A robot's leg hangs on a single bearing at the hip. Your part is the rotating piece between that bearing and the leg. The bearing's inner ring is 20 mm in bore and 10 mm wide, with a 0.2 mm shim behind it, and must be held at both ends. The ring is 23.6 mm across. Counting from the ring's face on the leg's side, the fixed housing ends 1 mm out and has a floor 13.5 mm back, and the leg begins 2 mm out. It has a seat of 34 mm H7, 5 mm deep, and four 3.4 mm holes at 13 × 24 mm for M3 screws that reach 5 mm into your part. A 12 mm motor shaft runs through the middle, with a key that stands 7.5 mm from the axis. It drives the leg directly and must never touch your part. A 19 mm hub on its end dips 2.5 mm into your leg-side face and needs 0.5 mm of room. The joint tilts with up to 14 N m. Two pieces a year.

Since the shaft drives the leg directly, this flange carries tilt and weight but no torque. It needs no keyway, only a bore that stays clear. The key's corners sweep 15.5 mm, so I bore 16 mm.

That leaves a journal wall of only 2 mm, which is why I choose 7075. At 14 N m the 20/16 mm tube sees 30 MPa.

The inner ring sits between a 23 mm collar and a circlip in a 19 mm groove. The 11.4 mm from collar to the groove's far wall holds ring, shim and clip. The collar is 2 mm long and brings the disc out to the leg.

The disc is 5 mm thick. Its rim of 33.96 mm centres the leg, so it is turned in the same chucking as the journal. A second chucking faces the other side and cuts a recess, 20.5 mm wide and 3 mm deep, for the shaft's hub. Four M3 threads go through the disc, drilled in a jig.

The part in CadQuery (millimetres):

```python
"""Hip flange. Journal, collar and disc round a free bore, with room for the hub on the shaft's end."""

import cadquery as cq

ADAPTER_T = 5
PLATE_T = 13
STACK = ADAPTER_T + PLATE_T
BEARING_ID = 20
BEARING_W = 10
JOURNAL_D = BEARING_ID + 0.01
LIP_T = 1
BEARING_AT = STACK - LIP_T - BEARING_W
SHIM_T = 0.2  # one behind each ring, picked from 0.1 to 0.5 so that the ring has no end play
SHIM_AT = BEARING_AT - SHIM_T
JOINT_GAP = 1
FLANGE_D, FLANGE_T = 34, 5
HUB_PLAY = 0.04
COLLAR_D = 23  # the inner ring lies between the flange's collar and a circlip
CLIP_T, CLIP_GROOVE_D, CLIP_GROOVE_W, CLIP_LAND = 1.2, 19, 1.3, 1.5  # circlip DIN 471
CLIP_AT = SHIM_AT - CLIP_T  # the groove's far wall
JOURNAL_END = CLIP_AT - CLIP_LAND
FLANGE_FACE = STACK + JOINT_GAP + FLANGE_T
FLANGE_HOLES = (13, 24)  # four M3
LEAD_IN = 0.5
FREE_BORE, RIM_D = 16, FLANGE_D - HUB_PLAY  # the hip flange clears shaft and key, and centres the link by its rim
DOG_D = 19
DOG_SLEEVE = 3
DOG_FLOAT = 0.5
DOG_ROOM = DOG_D + 3 * DOG_FLOAT


def flange_flank(rim):
    """A flange's section, from the journal's end over groove and collar to the face of its disc; z counts from the motor's front face toward the leg, and the inner ring's face on the leg's side lies at z = 17."""
    journal, groove, collar, back = JOURNAL_D / 2, CLIP_GROOVE_D / 2, STACK - LIP_T, STACK + JOINT_GAP
    return [(journal - LEAD_IN, JOURNAL_END), (journal, JOURNAL_END + LEAD_IN),
            (journal, CLIP_AT), (groove, CLIP_AT), (groove, CLIP_AT + CLIP_GROOVE_W), (journal, CLIP_AT + CLIP_GROOVE_W),
            (journal, collar), (COLLAR_D / 2, collar), (COLLAR_D / 2, back), (rim / 2, back), (rim / 2, FLANGE_FACE)]


floor = FLANGE_FACE - DOG_SLEEVE
flange = (
    cq.Workplane("XZ")
    .polyline([(FREE_BORE / 2, JOURNAL_END), *flange_flank(RIM_D), (DOG_ROOM / 2, FLANGE_FACE), (DOG_ROOM / 2, floor), (FREE_BORE / 2, floor)])
    .close()
    .revolve(360, (0, 0, 0), (0, 1, 0))
    .faces(">Z")
    .workplane(origin=(0, 0, 0))
    .rarray(*FLANGE_HOLES, 2, 2)
    .hole(3)  # M3
)

result = flange
```
